- The part is the baffle of a portable stereo: it holds five loudspeakers and closes the front of their boxes.
- Datum: middle of the set (x), table (z), baffle's front face (y, rearward); mm.
- Two 100 mm speakers at (±174, 115), fixed on radius 55.5 at the diagonals.
- One 130 mm woofer, 900 g, at (0, 102), fixed on radius 70, top, bottom and sides.
- Two tweeters, 16 mm bodies, at (±242, 115), 16.7 in front of the baffle.
- Two steel grilles, 123 mm wide and 0.6 thick, glued to rims round the 100 mm speakers, 10.4 in front of the baffle.
- Light ring round the woofer: four screws on radius 82, at the diagonals. Its lead and the display's pass a 16 mm hole at (0, 193).
- Front panel: screws at (±103.5, 162), (±111, 148), (±114, 70), (±106, 55), (±250, 142), (±251, 94).
- Rear cabinet: seam at y 55, with a 1.2 thick tongue entering 2 deep, round the boxes and along the walls between them, against foam 1.5 wide and 2 thick; screws at (±74, 166), (±45, 20), (±251, 131).
- Upper cabinet: two key boards hang at z 197, x ±95 to ±206, with their leads below them, outside the speakers' air.
- Battery lid: two tabs at (±20, 6.5) end just behind the seam, also outside that air.
- Each side speaker needs its own closed air. The woofer's 8 litres are to resonate near 90 Hz.
- Indoors and out, 70 °C in storage; 100,000 a year.

The front panel hides the baffle; the ports and the shell stay in sight, in the plastic's own grey, so the part needs no paint. Impact polystyrene does the job, in a UV-stabilised grade, as sunlight yellows and embrittles the plain one. It is injection moulded with 2.5 mm walls and drawn to the front.

The woofer sits on the baffle's face over a 116 mm hole and is screwed from the front. The 100 mm speakers are screwed from behind, on seats 10.5 mm back with 95 mm holes. Hollow posts carry the tweeters forward.

Two ports are moulded in. Each is 76 mm long, with a bore that narrows from 44 to 36 mm, which tunes 8 litres to about 90 Hz. Walls 2.3 mm thick at their rear edge and 3.1 mm at the baffle part the side speakers' air from the woofer's. They stop 3.35 mm short of the seam, where the foam and the rear cabinet's tongue carry them on.

At the seam a rebate leaves a 1 mm outer lip round the tongue, thinned to 0.6 mm at its root where the sides flare, and a ledge behind it for a foam seal. The six screws to the rear cabinet sit in deep wells that open to the front, so the driver reaches them before the panel goes on.

The part in CadQuery (millimetres):

```python
"""Front cabinet. Here y counts from 20 mm in front of the baffle's face."""

from math import acos, atan2, copysign, cos, hypot, radians, sin, tan, tau
import cadquery as cq

SIDES = (1, -1)


def pair(*points):
    return [(s * x, *rest) for x, *rest in points for s in SIDES]


def mirrored(*half):
    return [*half, *((-u, v, r) for u, v, r in reversed(half) if u)]


def rect(u0, u1, v0, v1, r=0.5):
    return [(u1 - r, v0 + r, r), (u1 - r, v1 - r, r), (u0 + r, v1 - r, r), (u0 + r, v0 + r, r)]


def polar(u, v, r, angles):
    return [(u + r * cos(radians(a)), v + r * sin(radians(a))) for a in angles]


WALL, GAP, PCB = 2.5, 0.3, 1.6
SMALL, LARGE = 2.9, 3.5  # tapping screws
PILOT = {SMALL: 2.3, LARGE: 2.8}
BOSS = {SMALL: 6, LARGE: 7}
BAFFLE_Y = 20
SHOULDER_Y = 24
EAR_Y = 53
SEAM_Y = 75
BACK_Y = 328
BARREL = mirrored((202, 69, 35), (-60, 128, 301), (208, 175, 30))
BASE = rect(-192, 192, 2.3, 100, 10)
HOOD = mirrored((42, 195, 8), (42, 206, 8), (0, 80, 140))
PLATEAU, PLATEAU_Z = (86, 213, 38, 78.6), 211
POD_RIM = cq.Location(cq.Vector(0, SEAM_Y, PLATEAU_Z - WALL - GAP), cq.Vector(1, 0, 0), 0.8)
JOINT_SCREWS, JOINT_Y = pair((74, 166), (45, 20), (251, 131)), 66
LOOM_HOLE = (0, 193)
LOOM_D = 16
BESIDE_BOX = [mirrored((204, 183.5, 3), (210.5, 201.9, -3.5), (240, 208.4, 3), (240, 240, 3)), rect(-32, 32, -10, 14, 3)]
CHAMBER = [(255, 195, 5), (113, 195, 5), (123, 83, 15), (142, 37, -15), (162, -15, 5), (255, -15, 5)]  # a side speaker's own three litres; the ports stay with the woofer
LIP = 1
LAP = 2
SEAL_Y = SEAM_Y - LAP - 1.35
NOSE_DRAFT = 2
EAR_X = 243
EAR_FLARE = 8
WOOFER_Z, SPEAKER, TWEETER, PORT, PORT_Y = 102, (174, 115), (242, 115), (128, 29), -10
SPEAKER_Y, TWEETER_Y, GRILLE_Y, GRILLE_T = 30.5, 3.3, 9, 0.6
BOLTS = pair((103.5, 162, -2), (111, 148, -2), (114, 70, -2), (106, 55, -2), (250, 142, 7), (251, 94, 7))  # x, z, seat
DIAGONALS, RING_R, RING_Y = (45, 135, 225, 315), 82, 13
SPEAKER_EARS, WOOFER_EARS = polar(0, 0, 55.5, DIAGONALS), polar(0, 0, 70, (0, 90, 180, 270))


def belt(workplane, circles, inset=0):
    """Draws the closed outline round a list of circles."""
    circles = [(u, v, r - inset) for u, v, r in circles]
    if len(circles) == 1:
        u, v, r = circles[0]
        return workplane.moveTo(u, v).circle(r)
    ahead = circles[1:] + circles[:1]
    normals = [atan2(y - v, x - u) - acos((p - q) / hypot(x - u, y - v)) for (u, v, p), (x, y, q) in zip(circles, ahead)]

    def on(circle, angle):
        u, v, r = circle
        return u + r * cos(angle), v + r * sin(angle)

    outline = workplane.moveTo(*on(circles[0], normals[-1]))
    for k, circle in enumerate(circles):
        a, b = normals[k - 1], normals[k]
        sweep = (b - a) % tau if circle[2] > 0 else -((a - b) % tau)
        outline = outline.threePointArc(on(circle, a + sweep / 2), on(circle, b)).lineTo(*on(ahead[k], b))
    return outline.close()


def skin(*rows):
    """A loft along y through rows of (place, outline, inset)."""
    return cq.Solid.makeLoft([belt(cq.Workplane("XZ", origin=(0, y, 0)), outline, inset).val() for y, outline, inset in rows], True)


def taper(outline, a, b, draft=1, inset=0, over=0):
    """A drafted prism, full size at a and narrowing toward b; it runs on past a by over."""
    slope = tan(radians(draft))
    return skin((a - copysign(over, b - a), outline, inset - over * slope), (b, outline, inset + abs(b - a) * slope))


def peg(u, v, d, a, b, draft=0):
    return taper([(u, v, d / 2)], a, b, draft)


def both(solid):
    return [solid, solid.mirror("YZ")]


def group(shapes):
    return cq.Workplane().newObject(list(shapes))


def posts(points, size, tip, root):
    return [(u, v, size, tip, root) for u, v in points]


def pilots(places):
    return [peg(u, v, PILOT[size] + 0.1, tip, root, 0.55) for u, v, size, tip, root in places]


def bosses(body, places):
    """Screw bosses (u, v, screw, tip, root), cored from tip to root."""
    pegs = [peg(u, v, BOSS[size], tip, root, -0.6) for u, v, size, tip, root in places]
    return body.union(group(pegs)).cut(group(pilots(places)))


def face_outline(y):
    ear = EAR_FLARE * (y - 5) / (SEAM_Y - 5)
    return mirrored((54, 45, 40), (*PORT, -26.5), (*SPEAKER, 65), (240, 50, -26), (251 + ear, 92, 8), (205 + ear, 118, 60), (251 + ear, 144, 8), (238, 172, -18), (*SPEAKER, 65), (113, 206, -38), (0, 85, 126))


def nose_row(y, inset):
    return y, face_outline(y), inset - (y - 5) * tan(radians(NOSE_DRAFT))


def nose(y0, y1, inset):
    return skin(nose_row(y0, inset), nose_row(y1, inset))


def plateau_pod(inset):
    x0, x1, y0, _ = PLATEAU

    def plan(z, more):
        r = 11 + more
        circles = [(x1 - 12, y0 - SEAM_Y + 12, r), (x1 - 11, 30, r), (x0 + 11, 30, r), (x0 + 12, y0 - SEAM_Y + 12, r)]
        return belt(cq.Workplane("XY", origin=(0, 0, z)), circles, inset).val()

    return cq.Solid.makeLoft([plan(inset, 0), plan(-39, 13)], True).moved(POD_RIM)


def front_body(inset):
    """Runs on past the seam."""
    ear = taper(rect(EAR_X + 0.5, 290, 60, 180), EAR_Y + GAP + inset, 5, -1.5, -inset).cut(nose(0, SEAM_Y, inset + GAP + WALL))
    barrel = cq.Workplane(obj=taper(BARREL, SEAM_Y, SHOULDER_Y + inset, 2, inset, 5)).faces("<Y").edges().fillet(26 - inset)
    base = cq.Workplane(obj=taper(BASE, SEAM_Y, SHOULDER_Y + 2 + inset, 1, inset, 5)).faces("<Y").edges().fillet(6 - inset)
    hood = taper(HOOD, SEAM_Y, BAFFLE_Y + inset, 1, inset, 5)
    return (
        cq.Workplane(obj=nose(BAFFLE_Y + inset, SEAM_Y + 5, inset))
        .cut(group(both(ear)))
        .union(barrel)
        .union(base)
        .union(group([hood, *both(plateau_pod(inset))]))
    )


def port_bores():
    return [skin((PORT_Y - 1, [(x, z, 22)], 0), (SHOULDER_Y, [(x, z, 21)], 0), (SHOULDER_Y + 8, [(x, z, 18.5)], 0), (JOINT_Y + 1, [(x, z, 18)], 0)) for x, z in pair(PORT)]


def joint_wells():
    return [peg(x, z, 7.6, JOINT_Y - WALL, BAFFLE_Y - 1, -0.7) for x, z in JOINT_SCREWS]


def woofer_pilots():
    return pilots(posts([(x, WOOFER_Z + z) for x, z in WOOFER_EARS], LARGE, BAFFLE_Y, BAFFLE_Y + 11.5))


def partitions(y):
    """The walls round the speakers' rooms that start at the seam and grow thicker toward y."""
    return [taper(outline, SEAM_Y, y, -0.5, -WALL).cut(taper(outline, SEAM_Y, y, 0.5)) for outline in BESIDE_BOX]


def dividers(tip, root, thickness, draft):
    """The two walls between the woofer's box and the side chambers."""
    wall = taper(CHAMBER, tip, root, -draft, -thickness / 2).cut(taper(CHAMBER, tip, root, draft, thickness / 2))
    return both(wall.intersect(cq.Solid.makeBox(200, BACK_Y, 179.3)))


def rebate(lip):
    """A slice of the speakers' rooms at the seam."""
    a, b = SEAM_Y + 1, SEAL_Y
    face, barrel, base = [taper(outline, a, b, 1, more) for outline, more in (nose_row(SEAM_Y, lip)[1:], (BARREL, lip), (BASE, lip))]
    return cq.Workplane(obj=face).union(group([barrel, base])).cut(group(taper(outline, a, b, -1, -lip) for outline in BESIDE_BOX))


def tweeter_bores():
    return [peg(x, z, 16.3, TWEETER_Y, BAFFLE_Y + WALL, 0.6) for x, z in pair(TWEETER)]


speaker_ears = [(x + u, z + v) for x, z in pair(SPEAKER) for u, v in SPEAKER_EARS]
inside = BAFFLE_Y + WALL

rooms = front_body(WALL).cut(group([*partitions(BAFFLE_Y), *dividers(SEAM_Y, BAFFLE_Y, 2.2, 0.5)]))
past_seam = cq.Solid.makeBox(600, 200 - SEAM_Y, 250, cq.Vector(-300, SEAM_Y, -10))
cabinet = front_body(0).cut(group([*rooms.vals(), past_seam])).cut(rebate(LIP))

ports = [skin((PORT_Y, [(x, z, 24)], 0), (SHOULDER_Y + 3, [(x, z, 24.5)], 0), (SHOULDER_Y + 10, [(x, z, 20.8)], 0), (JOINT_Y, [(x, z, 20)], 0)) for x, z in pair(PORT)]
cabinet = (
    cabinet.union(group(ports))
    .union(group(peg(x, z, 11.6, JOINT_Y + 1.5, BAFFLE_Y, -0.7) for x, z in JOINT_SCREWS))
    .union(group(peg(x, z, 100, SPEAKER_Y, inside, -1) for x, z in pair(SPEAKER)))
    .union(group(peg(x, z, 122, GRILLE_Y + GRILLE_T, BAFFLE_Y, -1).cut(peg(x, z, 118, GRILLE_Y, BAFFLE_Y, 1)) for x, z in pair(SPEAKER)))
    .union(group(peg(x, z, 20.4, TWEETER_Y, BAFFLE_Y, -1) for x, z in pair(TWEETER)))
    .cut(group([*port_bores(), *joint_wells(), *tweeter_bores(), peg(0, WOOFER_Z, 116, BAFFLE_Y, inside)]))
    .cut(group(peg(x, z, 95, BAFFLE_Y, SPEAKER_Y + 1, -1) for x, z in pair(SPEAKER)))
    .cut(group(peg(x, z, d, y, JOINT_Y + 2) for x, z in JOINT_SCREWS for d, y in ((LARGE + 1.1, JOINT_Y - 3), (BOSS[LARGE] + 2.2, JOINT_Y))))
    .cut(group([peg(*LOOM_HOLE, LOOM_D, BAFFLE_Y, inside)]))
)

cabinet = bosses(cabinet, posts(speaker_ears, SMALL, SPEAKER_Y, inside - 0.6) + [(x, z, LARGE, y + 3.5, BAFFLE_Y + 0.6) for x, z, y in BOLTS])
cabinet = bosses(cabinet, posts(polar(0, WOOFER_Z, RING_R, DIAGONALS), SMALL, RING_Y + PCB, inside))
cabinet = cabinet.union(group(peg(x, WOOFER_Z + z, BOSS[LARGE], BAFFLE_Y + 13, inside, -0.6) for x, z in WOOFER_EARS)).cut(group(woofer_pilots()))

result = cabinet
```
